- Closes the underside of a motor housing on a spraying aircraft, and hangs a spray nozzle from it.
- Datum: the motor's axis, x outward along the arm, mm.
- The housing's rim is flat. Its outside is ±18 wide at x = -74, widens to ±29 at x = -50, and ends at x = 49 with 11 mm corners cut off. M3 threads at (-57, ±20.5) and (40, ±22).
- Above: a speed controller, 68 x 34, is stuck on from x = -32 to 36 and gives its heat to this part.
- Below: the nozzle's tube socket, 22 across, centred at x = -47. It has three M3 threads on a 13 circle, one pointing inboard, and a 6 mm cable passage in the middle.
- The nozzle weighs 0.35 kg, about 185 mm down: 10 N in a 3 g landing, 0.6 N m at 1 g sideways.
- Mist and daily rinsing. 480 a year.

Heat and a hanging load both pass through this one flat part, so it is aluminium: 6061-T6 sheet, laser-cut and anodised against the chemicals.

The nozzle swings on a socket only 22 mm across, and its moment bends the sheet right there. I use 3 mm, stiff enough to do without a rib or a doubler, so the upper face stays flat for the controller.

The outline follows the housing's rim, with 4 mm radii at the corners beyond its neck. Four 3.2 mm holes take the cover's screws. Three more, on the 13 mm circle, take screws put in from above into the socket, so they must be tightened before the cover is closed. Their holes end about 10 mm short of the controller, which leaves room for the heads. A 6 mm hole between them lets the nozzle's leads through.

The model, in OpenSCAD:

```openscad
// Stem cover.

$fn = 96;

MOTOR_R = 650;
STEM_R = 603;
M3_CLEAR = 3.2;
MOUNT_NECK = -74;
MOUNT_SHOULDER = -50;
MOUNT_END = 49;
MOUNT_HALF = 29;
MOUNT_NECK_HALF = 18;
MOUNT_CORNER = 11;
MOUNT_FILLET = 4;
STEM_COVER_T = 3;
COVER_SCREWS = [for (p = [[-57, 20.5], [40, 22]], s = [1, -1]) [p.x, s * p.y]];
SOCKET_WAY = 6;
SOCKET_PCD = 13;
eps = 0.1;

function polar(r, angle) = [r * cos(angle), r * sin(angle)];

function ring_of(r, count, first = 0) =
    [for (i = [0 : count - 1]) polar(r, first + 360 * i / count)];

// An outline from its half at +y.
function both_sides(half) = concat(
    [for (p = half) [p.x, -p.y]],
    [for (i = [len(half) - 1 : -1 : 0]) half[i]]
);

SOCKET_HOLES = ring_of(SOCKET_PCD / 2, 3, 60);
STEM_X = STEM_R - MOTOR_R;
STEM_HOLES = [for (p = SOCKET_HOLES) [STEM_X + p.x, p.y]];

module mount_outline() {
    half = [
        [MOUNT_NECK, MOUNT_NECK_HALF],
        [MOUNT_SHOULDER, MOUNT_HALF],
        [MOUNT_END - MOUNT_CORNER, MOUNT_HALF],
        [MOUNT_END, MOUNT_HALF - MOUNT_CORNER]
    ];
    hull() {
        offset(r = MOUNT_FILLET) offset(delta = -MOUNT_FILLET)
            polygon(both_sides(half));
        // The corners at the neck stay sharp
        polygon([
            [MOUNT_NECK, -MOUNT_NECK_HALF],
            [MOUNT_SHOULDER, 0],
            [MOUNT_NECK, MOUNT_NECK_HALF]
        ]);
    }
}

module holes(d, places) {
    for (p = places)
        translate([p.x, p.y, -eps])
            cylinder(d = d, h = STEM_COVER_T + 2 * eps);
}

difference() {
    linear_extrude(STEM_COVER_T) mount_outline();
    holes(M3_CLEAR, concat(COVER_SCREWS, STEM_HOLES));
    holes(SOCKET_WAY, [[STEM_X, 0]]);
}
```
